A small syringe pump may drip at its seal. Something under it has to catch the drops and lead them off.
- It hangs on an upright steel wall with two M3 nuts 42 mm apart. Datum: midway between the nuts, on the wall's face; x right, y out of the wall, z up.
- The syringe's axis is vertical at x 2, y 12; its lowest fixed part is 14 mm across.
- Right under that part, and above the nuts, the piston's link moves up and down. It is 14 mm wide, comes through a slot in the wall and reaches 20 mm out; the head of the thumb screw in its front lies 21.5 to 25 mm out.
- The outlet is a swivel elbow with a 4 mm long M5 thread. Its barb lies 4.5 mm below its seat and reaches 9.5 mm from its axis. The 6 mm tube goes through an 8 mm hole in the wall at x -20, z -16.
- Room: x -30 to 42, and 23 mm out from the wall.
- Liquids: water and alcohol, in drops. No other load.
- Quantity: 200 a year.

At 200 a year a mould for so small a piece won't pay, so it is milled from acetal in three set-ups. Acetal cuts cleanly and stands both liquids.

The basin is 52 x 17 mm inside and runs from 3 to 20 mm off the wall. The syringe's 14 mm end spans 5 to 19 mm, but its drops meet the link first. What falls from the link between 3 and 20 mm lands inside. What runs down its front drips at 20 mm, right on the basin's edge, and may run off outside. What runs to the thumb screw's head falls 1.5 to 5 mm past the basin, and what creeps back along the link is lost behind the wall. A deeper gutter can't cure this, as the room ends 23 mm out and the screw's head at 25 mm. So I ask the link's designer for three changes. The link's front is milled back 1 mm, to 19 mm out. An M3x3 set screw, flush with the new front, takes the place of the thumb screw; it needs a 1.5 mm hex key instead of fingers. A drip groove 2 mm wide and 1 mm deep runs right round the link, from 3 to 5 mm out from the wall: over the basin, but behind the syringe's end. The front then drips 1 mm inside the basin's edge, and what creeps back drips from the groove into the basin. The gutter is drawn for that link; with a link that lacks any of the three, some drops are still lost. Overall the piece is 56 mm wide and 22 mm deep, within the room available.

The back is 3 mm thick and rises 7 mm above the rim, so both screws sit above the liquid. The floor is 4 mm thick, the length of the elbow's thread. Its underside lies at z -11.5, which brings the barb to z -16, level with the hole. With the drain 12 mm from the wall, the barb ends 2.5 mm short of it and the tube runs straight through.

The floor is flat, so a film of liquid stays behind.

The part in CadQuery (millimetres):

```python
"""Gutter."""

import cadquery as cq

CLEAR = {2.5: 2.9, 3: 3.4, 4: 4.5, 5: 5.5}
GUTTER_W, GUTTER_H, GUTTER_RIM, GUTTER_FLOOR, GUTTER_BACK, GUTTER_SCREWS = 56, 15, 8, 4, 3, [(x, 11.5) for x in (-21, 21)]
GUTTER = (22, (-20, -12))


def gutter(depth, drain):
    """Hangs under fittings that may leak; y = 0 lies on the wall that it is screwed to, and y runs into the wall, so the piece lies at negative y. z = 0 is its underside, 11.5 below the screws."""
    trough = cq.Workplane("XY").box(GUTTER_W, depth, GUTTER_RIM, centered=(True, False, False)).translate((0, -depth, 0))
    back = cq.Workplane("XY").box(GUTTER_W, GUTTER_BACK, GUTTER_H, centered=(True, False, False)).translate((0, -GUTTER_BACK, 0))
    basin = (
        cq.Workplane("XY", origin=(0, -(depth - 2 + GUTTER_BACK) / 2, GUTTER_FLOOR))
        .rect(GUTTER_W - 4, depth - 2 - GUTTER_BACK)
        .extrude(GUTTER_RIM - GUTTER_FLOOR)
        .edges("|Z")
        .fillet(4.5)
    )
    screws = cq.Workplane("XZ").pushPoints(GUTTER_SCREWS).circle(CLEAR[3] / 2).extrude(GUTTER_BACK)
    outlet = cq.Workplane("XY").pushPoints([drain]).circle(5 / 2).extrude(GUTTER_FLOOR)
    return trough.union(back).cut(basin).cut(screws).cut(outlet)


result = gutter(*GUTTER)
```
